Two drives in the vehicle's dry hull, one for a lead screw and one for an oil pump, use gear motors of the same size. One part should join motor and driven shaft in both.

From the motor's face: its 6 mm shaft reaches 16 mm, and the driven shaft, also 6 mm, starts at 17. Both have a flat 2.5 mm from the axis. A common housing keeps them in line. Its bore is 30 mm, but narrows to 16.1 mm over the first 4 mm. Its side has two 6 mm key holes, at 10 and 23 mm. The motor's boss fills the first 2 mm, and a shoulder begins at 30 mm. Torque: 0.6 N m running, 1.1 stalled, both ways. Four a year.

The housing already lines the shafts up, so a plain rigid sleeve is enough, and it adds no backlash. It is turned from 316 and reamed to 6 mm right through.

At 24 mm long it grips 11.5 mm of each shaft. It lies from 4.5 to 28.5 mm, which leaves 2.5 mm to the motor's boss and 1.5 mm to the shoulder. Its end stops only 0.5 mm short of the housing's narrow part, so the outside is 15 mm, which would clear even that by 0.55 mm all round.

That makes the wall 4.5 mm, enough thread for an M4 set screw. There is one for each shaft, 5.5 mm from each end, and both fall under the key holes. Each bears on a flat, so the torque doesn't rest on friction alone. The chamfered bore helps it on to the shafts.

CAD program (build123d, mm):

```python
"""Coupling. z = 0 is its end by the driven shaft's shoulder, 28.5 mm from the motor's face; z points to the motor."""

from functools import cache
from build123d import *

LEAD_IN = 0.5
GEAR_SHAFT_D = 6
SLEEVE_D = 15
SLEEVE_L = 24
SLEEVE_SCREWS = (5.5, 18.5)
PORT = (1, 0, 0)
SINKING = (Align.CENTER, Align.CENTER, Align.MAX)


def facing(point, way, across=None):
    return Location(Plane(point, x_dir=across, z_dir=way))


def half_section(*corners):
    """A turned outline from (radius, z) corners; a third number chamfers the corner."""
    points = []
    for k, (r, z, *cut) in enumerate(corners):
        here = Vector(r, z)
        others = (corners[k - 1], corners[(k + 1) % len(corners)])
        points += [here + (Vector(*o[:2]) - here).normalized() * cut[0] for o in others] if cut else [here]
    with BuildSketch(Plane.XZ) as sketch:
        with BuildLine():
            Polyline(*points, close=True)
        make_face()
    return sketch.sketch


def drilled(d, depth, above=0):
    with Locations((0, 0, above)):
        Cylinder(d / 2, depth + above, align=SINKING, mode=Mode.SUBTRACT)


SLEEVE_HOLES = [facing((SLEEVE_D / 2, 0, z), PORT) for z in SLEEVE_SCREWS]


@cache
def make_coupling():
    with BuildPart() as sleeve:
        revolve(half_section(*[(r, z, LEAD_IN) for r, z in ((GEAR_SHAFT_D / 2, 0), (SLEEVE_D / 2, 0), (SLEEVE_D / 2, SLEEVE_L), (GEAR_SHAFT_D / 2, SLEEVE_L))]), Axis.Z)
        with Locations(*SLEEVE_HOLES):
            drilled(4, SLEEVE_D / 2)
    return sleeve.part


result = make_coupling()
```
